- Keeps liquid spilt on a robot's top covers from running in where its lamp tower passes through.
- Datum: the tower's axis, and the top of a flat aluminium deck.
- Two covers, 3 mm thick, lie on the deck. The front one has a U-shaped opening, 244 mm wide: round in front, with straight sides running back from the axis. The next one starts 40 mm behind the axis and completes the opening as an arc of 244 mm diameter.
- The covers are taken off in service; the front one slides forward.
- Cable grommets on the deck reach 118.5 mm from the axis on both sides. The deck ends 125 mm before and behind the axis. Four M6 countersunk screws hold it, 85 mm beside the axis and 90 mm before and behind it; their heads are flush and 13.4 mm wide.
- The tower's collar begins 11 mm above the deck.
- Wiped with disinfectant. 200 a year.

Liquid must meet a wall that stays behind when the covers come off, so the gasket sticks to the deck and the covers' edges press against it from outside. I cut it from self-adhesive closed-cell foam, which doesn't soak up the spill.

It is 6 mm thick: 3 mm seals against the covers' edges and 3 mm stands above them as a dam, still 5 mm under the collar.

The outline follows the opening and is 0.9 mm larger all round, which is the squeeze. Beside the axis it runs straight back to 40.9 mm and ends in square shoulders, because the front cover's sides are straight there. A plain ring would leave a leak at both corners. So would shoulders that end at 40 mm, just where the next cover starts: its edge would touch them with no squeeze. The last 0.9 mm lets it press into them too.

The band is 3.5 mm wide at its narrowest. Its inner radius of 119.4 mm just clears the grommets, and its outer 122.9 mm stays on the deck. It crosses the heads of the deck's four screws, 123.8 mm from the axis, so it is stuck on after they are tight, and renewed if the deck comes off.

CAD program (CadQuery, mm):

```python
"""Deck gasket. A dam round the tower's opening; the covers' edges press into it."""

import math

import cadquery as cq

SEAM_Y = (-78, 110)
SEAM = 2
NOTCH_D = 244
GASKET_W = 3.5
GASKET_T = 6
GASKET_SQUEEZE = 0.9
TOWER_Y = -117

r, seam = NOTCH_D / 2 + GASKET_SQUEEZE, SEAM_Y[0] - TOWER_Y + SEAM / 2
shoulder_y = seam + GASKET_SQUEEZE  # the next cover's edge presses into the shoulders
shoulder_x = math.sqrt(r**2 - shoulder_y**2)

result = (
    cq.Workplane("XY")
    .moveTo(-r, 0)
    .threePointArc((0, -r), (r, 0))
    .lineTo(r, shoulder_y)
    .lineTo(shoulder_x, shoulder_y)
    .threePointArc((0, r), (-shoulder_x, shoulder_y))
    .lineTo(-r, shoulder_y)
    .close()
    .moveTo(0, 0)
    .circle(r - GASKET_W)
    .extrude(GASKET_T)
)
```
